We need a bracket that hangs an axle under the deck of a 100 g toy car. There are four in each car, so 80,000 a year.

The deck is a 3 mm plate with a slot 2.92 mm wide, open to the rear and about 9 mm deep. At least 7 mm of deck lies ahead of the slot's floor. The deck is plywood, which runs from 2.8 to 3.2 mm from sheet to sheet. Sheets are sorted by gauge in steps of 0.05 mm, the deck's slot is cut 0.08 mm narrower than the gauge, and all the wood in a kit comes from one sheet; the sizes here are for 3 mm. Take the floor of that slot, at the deck's top face, as datum. The axle's centre is 17 mm straight below it. The axle is a 2 mm steel wire turning at up to 600 rpm, with no lubrication.

A 5.5 mm collar runs against the bracket's outer face, and the tyre begins 3.7 mm outside that face. The ground is 16 mm below the axle. When a child leans on the car, the axle pushes up with 13.3 N. The bracket is fitted by hand, without glue.

A 3 mm plywood plate, laser cut, fills the deck's slot with 0.08 mm of grip. It carries a slot of its own, 7.5 mm deep from the front edge, so the two plates cross and lock as the bracket is pushed in from behind. The lower jaw then bears on the deck's underside and takes the axle's push, so that load doesn't hang on friction. Only the grip keeps the bracket from sliding back out to the rear.

The plate is 15 mm wide with round ends. It reaches 6.5 mm above the deck's top face and 20.5 mm below it, so it stays 12.5 mm off the ground.

The axle runs straight in the wood, in a 2.4 mm hole. Under the leaning hand the pressure is 13.3 N/(2 x 3 mm) = 2.2 MPa, and in normal running it is a small fraction of that, so a bush isn't needed. Below the hole 2.3 mm of wood remains. The plain outer face serves as the collar's thrust face.

CAD program (CadQuery, mm):

```python
"""Axle bracket, drawn flat from the brief's datum: x to the car's rear, y up, z through the plate."""

import cadquery as cq

PLY = 3  # as gauged, 2.8 to 3.2: the slot's width follows it, the axle's hole stays as it is
FIT = 0.08  # slots are this much tighter than what they grip
SLOT = PLY - FIT
LEAD_IN = 0.4  # on the slot's mouth
AXLE_HOLE = 2.4  # the axles run straight in the wood, at 0.06 MPa and 0.06 m/s
AXLE_DROP = 17  # from the top of the deck
BRACKET_W, BRACKET_HEAD, BRACKET_FOOT = 15, 6.5, 20.5


def both_sides(half):
    """The corners of a half outline, followed by their mirror images across x = 0."""
    return [*half, *((-x, y) for x, y in reversed(half) if x)]


def half_slot(plane, width, depth):
    """A slot from its floor at the plane's origin to its led-in mouth at y = depth."""
    mouth = width / 2 + LEAD_IN
    corners = both_sides([(width / 2, 0), (width / 2, depth - LEAD_IN), (mouth, depth), (mouth, depth + PLY)])
    return cq.Workplane(plane).polyline(corners).close().extrude(PLY)


slot_plane = cq.Plane(origin=(0, -PLY / 2, 0), xDir=(0, 1, 0), normal=(0, 0, 1))

bracket = (
    cq.Workplane("XY")
    .center(0, (BRACKET_HEAD - BRACKET_FOOT) / 2)
    .slot2D(BRACKET_HEAD + BRACKET_FOOT, BRACKET_W, 90)
    .extrude(PLY)
    .cut(half_slot(slot_plane, SLOT, BRACKET_W / 2))
    .cut(cq.Workplane("XY").center(0, -AXLE_DROP).circle(AXLE_HOLE / 2).extrude(PLY))
)

result = bracket
```
